Design the end stop for a motor-driven finger that slides along the beam of a backgauge. Measured forward from the beam's centreline, the beam's side lies at 101 mm and its flat underside has two M8 threads at 30 and 74 mm; the finger's 12 mm thick front plate runs in front of the beam, from 136 to 148 mm, and reaches 18 mm below the underside. A polyurethane buffer of 18 x 18 mm, 15 mm long, is bonded to the stop, centred at 142 mm, and passes on up to 1,000 N along the beam. Two stops go on each of 200 machines a year.

The finger's plate runs in front of the beam, while the only threads are underneath. A plain bar that reaches out from below joins the two: 24 mm wide, 18 mm high and 133 mm long, milled from 6061 flat bar.

Its height equals the buffer's and the depth to which the finger's plate reaches, so the buffer is met over its full height. It ends at 151 mm, flush with the buffer's outer side.

The force acts 68 mm beyond the outer screw. That gives 68 N m in the bar, and about 45 N/mm² at the section weakened by the screw's counterbore, far below the alloy's yield. The screws feel the lever more: 1,000 x 68 / 44 = 1.5 kN on the inner one and 2.5 kN on the outer, so they must be properly tightened. Their heads are sunk 8.5 mm from below.

CAD program (OpenSCAD, mm):

```openscad
// Z stop. Reaches out from under the beam into the way of a driven finger's front plate. Origin: under the beam's middle

$fn = 96;
eps = 0.01;

// M8
M8 = 8;
M8_CLEAR = 9;
M8_COUNTERBORE = 14;

HEAD_SINK = 0.5;
Z_STOP_W = 24;
Z_STOP_T = 18;
Z_STOP_ENDS = [18, 151];
Z_STOP_SCREWS = [30, 74];

// A screw's hole up through the stop, its head sunk into the underside.
module counterbore() {
    translate([0, 0, -eps]) {
        cylinder(d = M8_CLEAR, h = Z_STOP_T + 2 * eps);
        cylinder(d = M8_COUNTERBORE, h = M8 + HEAD_SINK + eps);
    }
}

difference() {
    translate([-Z_STOP_W / 2, Z_STOP_ENDS[0], -Z_STOP_T])
        cube([Z_STOP_W, Z_STOP_ENDS[1] - Z_STOP_ENDS[0], Z_STOP_T]);
    for (y = Z_STOP_SCREWS)
        translate([0, y, -Z_STOP_T])
            counterbore();
}
```
